- Needed: 300 a year, one for each scrubber's squeegee.
- The squeegee must rock 3° each way about a level axis at the end of its trailing arm, so that both blade ends follow the floor. This part is that axis.
- Arm: 25 x 25 x 2.5 mm steel box tube with outside corners of 4 mm radius (32 mm across them), square-cut, its end face across the axis.
- Squeegee side: a tube with two flanged plain bushes, bore 25 mm, flanges 35 mm across. Over both flanges the stack measures 58.5 mm.
- At the free end, a washer of 33 mm outside and 3 mm thickness, with an M10 x 20 screw, keeps the squeegee on.
- It must turn freely, with little end play.
- Load: a 300 N snag at the squeegee's end, 370 mm to the side of the axis.
- Dirty water and detergent.

The snag bends the pin by 300 x 0.37 = 111 Nm, which is greatest where it leaves the arm. At a diameter of 24.9 mm that gives 111,000 / 1,516 = 73 MPa, so plain S235 would be strong enough. The same diameter leaves 0.1 mm of play in the bushes.

It is turned in one piece with a head of 35 x 8 mm. The head covers the whole end of the box tube, leaves a ledge all round for the weld, and gives the first bush flange a full face to run on.

The journal is 59 mm long against a stack of 58.5 mm. The washer therefore tightens on the pin's end, and the squeegee keeps 0.5 mm of end play. The end has a 1 mm chamfer for entry and a blind M10 thread 21 mm deep. The journal is masked when the arm is coated. In S235 it would therefore stand bare in dirty water and detergent, rust, and bind in its bushes. The pin is therefore made of stainless steel 304, which needs no coating: its yield point of 190 MPa is well above the 73 MPa, and it is welded to the arm with 309L filler.

The part in OpenSCAD (millimetres):

```openscad
// Roll pin, of stainless steel 304, since its journal stays bare.

$fn = 96;

GUIDE_LENGTH = 55.5;
BUSH_FLANGE = 1.5;
JOURNAL_D = 24.9;
ROLL_HEAD = [35, 8];  // diameter, thickness
ROLL_PIN_LENGTH = GUIDE_LENGTH + 2 * BUSH_FLANGE + 0.5;

// A blind tapped hole with its drill point, going up from the origin.
module tapped_end(d = 10, pitch = 1.5, depth = 26) {
    drill_r = (d - pitch) / 2;
    rotate_extrude()
        polygon([
            [0, -1],
            [d / 2, -1],
            [d / 2, depth - 5],
            [drill_r, depth - 5],
            [drill_r, depth],
            [0, depth + 0.6 * drill_r]
        ]);
}

// The head below z = 0 and the journal above it, with a 1 mm chamfer at its end.
module journal(head, length) {
    r = JOURNAL_D / 2;
    rotate_extrude()
        polygon([
            [0, -head[1]],
            [head[0] / 2, -head[1]],
            [head[0] / 2, 0],
            [r, 0],
            [r, length - 1],
            [r - 1, length],
            [0, length]
        ]);
}

difference() {
    journal(ROLL_HEAD, ROLL_PIN_LENGTH);
    translate([0, 0, ROLL_PIN_LENGTH])
        mirror([0, 0, 1])
            tapped_end();
}
```
